Please design the label with the rating data for the left flank of a motor breaker. There is one on each, so 300,000 a year.

The flank is flat glass-filled polyamide. Heights are from the middle of the housing, depths from its rear face:

- The rail recess takes the first 5 mm of depth.
- A pocket for accessory hooks begins 37.6 mm below the middle.
- Accessory windows begin 15.5 mm above it, and another at 41.9 mm depth. All of these must stay open.
- A seam between two housings crosses the field at 30 mm depth. The two faces are flush.
- A snap window, 25.3 to 30.9 mm below and 23.3 to 26.4 mm deep, may be covered.

The housing is 45 mm wide. With a label on each flank, it may measure 45.3 mm at most. Breakers are pushed on to the rail side by side, so the labels rub together, in air from -20 to +60 °C.

Width decides the thickness. Two labels may add 0.3 mm, so each must stay below 0.15 mm. Polyester film 0.1 mm thick with its adhesive brings the breaker to 45.2 mm. It also stands rubbing and the cabinet's heat better than paper.

The data need as much area as the flank offers. The free field is 53.1 mm high, between the hook pocket and the accessory windows, and 36.9 mm deep. A label of 51 x 32 mm fits with about 1 mm to spare above and below, enough for placing it by hand or machine. In depth it can start just clear of the rail recess and still end well short of the front window.

It then lies across the seam and sticks to both housings. It also bridges the snap window, which is only 3.1 mm across in depth.

The corners are rounded to 2.5 mm, because a sharp corner is the first to lift when the next breaker slides past. A steel-rule die cuts this plain outline.

CAD program (build123d, mm):

```python
"""Rating label.

The origin is the middle of the label's sticky face: X runs forward in the housing's depth, Y up, Z out from the flank.
On the breaker it lies 10.8 mm below the housing's middle and 21.8 mm from its rear face.
"""

from build123d import *

DRAFT = 0.55
LABEL_T = 0.1


def rise(sketch, z0, z1, mode=Mode.ADD, draft=None):
    """Extrudes a sketch from z0 to z1. If longer than 3 mm it narrows toward z1 by the mould's draft."""
    taper = DRAFT * (abs(z1 - z0) > 3) if draft is None else draft
    solids = extrude(sketch.sketch, abs(z1 - z0), taper=taper, mode=Mode.PRIVATE).solids()
    add([Pos(0, 0, z0) * (s if s.center().Z * (z1 - z0) > 0 else s.mirror(Plane.XY)) for s in solids], mode=mode)


def block(x0, x1, y0, y1, z0, z1, mode=Mode.ADD, draft=None, r=0, pair=False):
    """A rectangular pad or pocket; pair mirrors it to the other side."""
    with BuildSketch() as s:
        outline([(x0, y0), (x1, y0), (x1, y1), (x0, y1)], r)
        if pair:
            mirror(about=Plane.YZ)
    rise(s, z0, z1, mode, draft)


def outline(points, r=0, mode=Mode.ADD):
    """A polygon with round corners, in a sketch."""
    face = Face(Wire.make_polygon(points))
    face = face.fillet_2d(r, face.vertices()) if r else face
    add(face if face.normal_at().Z > 0 else -face, mode=mode)


high = 51
deep = 32

with BuildPart() as p:
    block(-deep / 2, deep / 2, -high / 2, high / 2, 0, LABEL_T, r=2.5)

result = p.part
```
